Design the fixed ring that joins gear, output bearing and motor in a robot joint; 25 a year. Datum: output face; sizes are depths behind it.

- Bearing inner ring: 82 mm shoulder ending at 20.5, eight M4 threads on a 76 mm circle, the first at 0°. The outer ring turns with the output and ends at 17.5; its screw heads, outside 51.5 mm radius, reach 18.
- Fixed gear ring: 85 mm across, from 34 to 44. Eight M4 screws on a 77.5 mm circle, the first at 22.5°, come from the motor; two 4 mm pins at 102.5° and 282.5° carry torque.
- Motor: 84.97 mm pilot, starting at 44. It must be concentric with the gear.
- Link seat: at 46, eight M4 screws on a 94 mm circle, the first at 22.5°, 4 mm dowel at 0°. In some joints a 102.05 mm bore in the link centres the ring by its outside.
- A 62 mm gear cup flexes inside.

A 6 mm pin on the output, at 11.25° in mid-travel, sweeps past at 54.5 mm radius, down to depth 24. Stay inside 51.5 mm radius, but give it a hard stop near 175° each way.

Loads: 240 N m torque, 200 N m tilt.

Concentric seats decide this piece, so it is turned, then drilled and tapped on the mill. It is 7075-T6, for firm M4 threads and pin holes.

One 85 mm H7 bore, 12 mm deep, takes both the gear ring and the first 2 mm of the motor's pilot, so they share a centre. An 82.02 mm socket centres the bearing. The middle is bored to 66 mm, 2 mm clear of the cup all round.

The bearing's screw heads lie in pockets 4.4 mm deep under the gear ring's seat. The two pins carry 240 / (2 x 0.03875) = 3.1 kN each; with 6 mm of a 4 mm pin in the wall, the aluminium bears 129 MPa. Their holes are placed within 0.02 mm.

The outside is 102 mm, which slips into the link's bore and stays 0.5 mm clear of the sweeping pin. A radial 6 mm hole at 191.25° holds a stop pin in its way.

CAD program (FreeCAD, mm):

```python
"""Large gear housing. The output face is z = 0 and depths run toward -z; angles run anticlockwise from x, seen from the output."""

import math
import FreeCAD as App
import Part
from FreeCAD import Vector

PITCH = {2: 0.4, 3: 0.5, 4: 0.7, 5: 0.8, 6: 1, 8: 1.25, 10: 1.5, 12: 1.75}
CLEAR = {2: 2.4, 3: 3.4, 4: 4.5, 5: 5.5, 6: 6.6, 8: 9, 10: 11}
CAP_HEAD = {2: (3.8, 1.5), 3: (5.5, 2.5), 4: (7, 3), 5: (8.5, 4), 6: (10, 5), 8: (13, 6), 10: (16, 8)}  # across, key
BOLTS = 8  # screws in each bolt circle
STAGGER = 180 / BOLTS
SPLINE_PIN = 102.5  # degrees, where the first of the circular spline's two pins lies
PIN_GRIP = 0.02  # the holes of the hardened pins are reamed under size

screw, rim = 4, 6.5
bearing = (68, 118, 14)
step_d, bearing_pcd = 82, 76
stop, stop_in = (6, 16), 7.5
dowel, gear_pin = (4, 10), (4, 12)
cup_d = 62
spline, gear_end, gear_d = 10, 44, 85
tie_pcd, housing_d, seat_pcd = 77.5, 102, 94

# the depth of each station behind the output face
bearing_end = rim + bearing[2]
stop_at = bearing_end - 1 + stop[0] / 2
spline_at = gear_end - spline
seat = gear_end + 2


def polar(radius, angle):
    return radius * math.cos(math.radians(angle)), radius * math.sin(math.radians(angle))


def circle_of(pcd, z=0, count=BOLTS, start=STAGGER):
    """The places of a bolt circle."""
    return [Vector(*polar(pcd / 2, start + k * 360 / count), z) for k in range(count)]


def bevelled(points):
    """An outline in which a corner's third number is its chamfer."""
    out = []
    for before, corner, after in zip(points[-1:] + points[:-1], points, points[1:] + points[:1]):
        for other in (before, after) if len(corner) > 2 else ():
            share = corner[2] / math.dist(corner[:2], other[:2])
            out.append(tuple(c + (o - c) * share for c, o in zip(corner[:2], other)))
        if len(corner) == 2:
            out.append(corner)
    return out


def turned(*points):
    """Revolves an outline of (diameter, z) or (diameter, z, chamfer) about z."""
    outline = [Vector(r, 0, z) for r, z in bevelled([(p[0] / 2, *p[1:]) for p in points])]
    face = Part.Face(Part.makePolygon(outline + outline[:1]))
    return face.revolve(Vector(0, 0, 0), Vector(0, 0, 1), 360)


def drilled(shape, places, d, depth, direction=Vector(0, 0, 1)):
    return shape.cut([Part.makeCylinder(d / 2, depth, p, direction) for p in places])


def tapped(shape, places, m, depth):
    """Blind threads, with the core hole two pitches deeper."""
    shape = drilled(shape, places, m, depth)
    return drilled(shape, places, round(m - PITCH[m], 1), depth + 2 * PITCH[m])


top, bore, socket = 2 - bearing_end, cup_d + 4, step_d + 0.02
housing = turned((socket, top, 0.4), (housing_d, top, 0.3), (housing_d, -seat, 0.5), (gear_d, -seat, 0.4), (gear_d, -spline_at),
                 (bore, -spline_at), (bore, -bearing_end), (socket, -bearing_end))

bearing_screws = circle_of(bearing_pcd, -spline_at, start=0)
housing = drilled(housing, bearing_screws, CLEAR[screw], spline_at - bearing_end)
housing = drilled(housing, bearing_screws, CAP_HEAD[screw][0] + 0.5, 1.1 * screw)

ties = circle_of(tie_pcd, -spline_at)
housing = drilled(housing, ties, screw, screw + 6)
housing = drilled(housing, ties, round(screw - PITCH[screw], 1), spline_at - bearing_end)

housing = tapped(housing, circle_of(seat_pcd, -seat), screw, 2.4 * screw)

# Clocks a drive on its seat
seat_dowel = Vector(seat_pcd / 2, 0, -seat)
housing = drilled(housing, [seat_dowel], dowel[0], dowel[1] / 2 + 1)

# The places of the two pins that hold the circular spline, the fixed gear ring; the motor's housing keeps them in
spline_pins = circle_of(tie_pcd, -spline_at, 2, SPLINE_PIN)
housing = drilled(housing, spline_pins, gear_pin[0] - PIN_GRIP, gear_pin[1] / 2 + 1.5)

# The output pin's tail meets it just beyond a roll axis's range, at 174 or 175 degrees, before the wires are wound up
stop_pin = Vector(*polar(housing_d / 2, 180 + STAGGER / 2), -stop_at)
inward = Vector(-stop_pin.x, -stop_pin.y, 0)
housing = drilled(housing, [stop_pin], stop[0] - PIN_GRIP, stop_in + 0.8, inward)

result = housing
Part.show(result)
```
